Inside a 630 A steel box, connect the incoming earth contact to the outgoing earth cable, and bond the box on the way. Measure right from the contact's centre and forward from the back wall. Everything lies at one height.

- **Contact:** a copper block behind the wall plane, 50 x 15 mm, with M8 threads at 13 mm left and right.
- **Box:** M6 studs on bare steel, 38 mm left and right.
- **Obstruction:** a frame from 86 to 292 mm right. Screw ends under it come within 7 mm of the wall.
- **Support:** an insulating carrier at 341 mm right, its face 50 mm forward, with an M8 bolt.
- **Cable:** M10 lug bolts at 375 and 405 mm right, on the carrier's level. A nut plate behind is located by 4 mm pins at 390 mm, 7 mm above and below the middle.
- **Rating:** phase conductors are 300 mm² copper; the earth path needs half that section.
- **Output:** 1,000 a year.

The earth path starts on the back wall and must end 50 mm in front of it, with a low frame between. One cranked bar does that without a joint: ETP copper, 30 x 5 mm, bent, then drilled and tinned.

- **Section:** 30 × 5 = 150 mm², half of the phases' 300.
- **5 mm thick:** it passes under the frame's screws with 2 mm to spare. A 10 mm bar would not fit in the 7 mm there.
- **Step:** the bar lies flat on the wall until it is past the frame, then rises 50 mm through two right-angle bends. The rise stands about 11 mm beyond the frame's edge. The inside radius of 7.5 mm is one and a half thicknesses, gentle enough for copper.
- **Wall end:** 9 mm holes take the contact's bolts and 6.6 mm holes the studs, so the same face joins contact and box.
- **Cable end:** a 9 mm hole for the carrier, two of 11 mm for lugs and two of 4 mm for the nut plate's pins. The bar ends 15 mm past the last lug bolt.

CAD program (OpenSCAD, mm):

```openscad
// Earth bar. x runs right from the box's left edge, so the contact's centre is at x = 227 (PLUG_X);
// y = 0 is the back wall's inner face, with forward as -y, and z = 0 is the bar's middle height.

$fn = 96;

DEPTH = 252;
BODY_T = 2;
WALL_Y = DEPTH - BODY_T;
BAR_W = 30;
EARTH_T = 5;
POST_H = 40;
CARRIER_X = [154, 568];
CARRIER = [260, 40, 10];
BAR_Y = WALL_Y - POST_H - CARRIER[2];  // rear face of the bars
PLUG_X = 227;
BAR_X1 = 647;
LUG_X = BAR_X1 - 30;  // bar end 30, DIN 43673: two holes of 11
LUG_HOLES = [-15, 15];
NUT_PINS = [-7, 7];
STRAP_HOLES = [-13, 13];
EARTH_X0 = 178;
EARTH_RISE_X = 533;
EARTH_R = 10;  // bend radius of the middle line
EARTH_STUDS = [for (u = [-38, 38]) PLUG_X + u];
PIN_D = 4;
CLEAR_M6 = 6.6;
CLEAR_M8 = 9;
CLEAR_M10 = 11;

// Each hole: x, z, diameter
STRAP_BOLTS = [for (u = STRAP_HOLES) [PLUG_X + u, 0, CLEAR_M8]];
LOAD_HOLES = concat(
    [[CARRIER_X[1], 0, CLEAR_M8]],
    [for (u = LUG_HOLES) [LUG_X + u, 0, CLEAR_M10]],
    [for (v = NUT_PINS) [LUG_X, v, PIN_D]]
);
EARTH_HOLES = concat(STRAP_BOLTS, [for (x = EARTH_STUDS) [x, 0, CLEAR_M6]]);

low = -EARTH_T / 2;
high = BAR_Y - WALL_Y - EARTH_T / 2;

function arc(c, r, a0, a1, n = $fn / 4) =
    [for (i = [0 : n]) let (a = a0 + (a1 - a0) * i / n) c + r * [cos(a), sin(a)]];

// Side view of the folded bar
module profile() {
    t = EARTH_T / 2;
    c_low = [EARTH_RISE_X - EARTH_R, low - EARTH_R];
    c_high = [EARTH_RISE_X + EARTH_R, high + EARTH_R];
    polygon(concat(
        [[EARTH_X0, low + t]],
        arc(c_low, EARTH_R + t, 90, 0),
        arc(c_high, EARTH_R - t, 180, 270),
        [[BAR_X1, high + t], [BAR_X1, high - t]],
        arc(c_high, EARTH_R + t, 270, 180),
        arc(c_low, EARTH_R - t, 0, 90),
        [[EARTH_X0, low - t]]
    ));
}

// Holes along y, to both sides of the middle line at y
module holes(drilled, y, reach = 12) {
    for (h = drilled)
        translate([h[0], y, h[1]])
            rotate([90, 0, 0])
                cylinder(d = h[2], h = 2 * reach, center = true);
}

difference() {
    linear_extrude(height = BAR_W, center = true) profile();
    holes(EARTH_HOLES, low);
    holes(LOAD_HOLES, high);
}
```
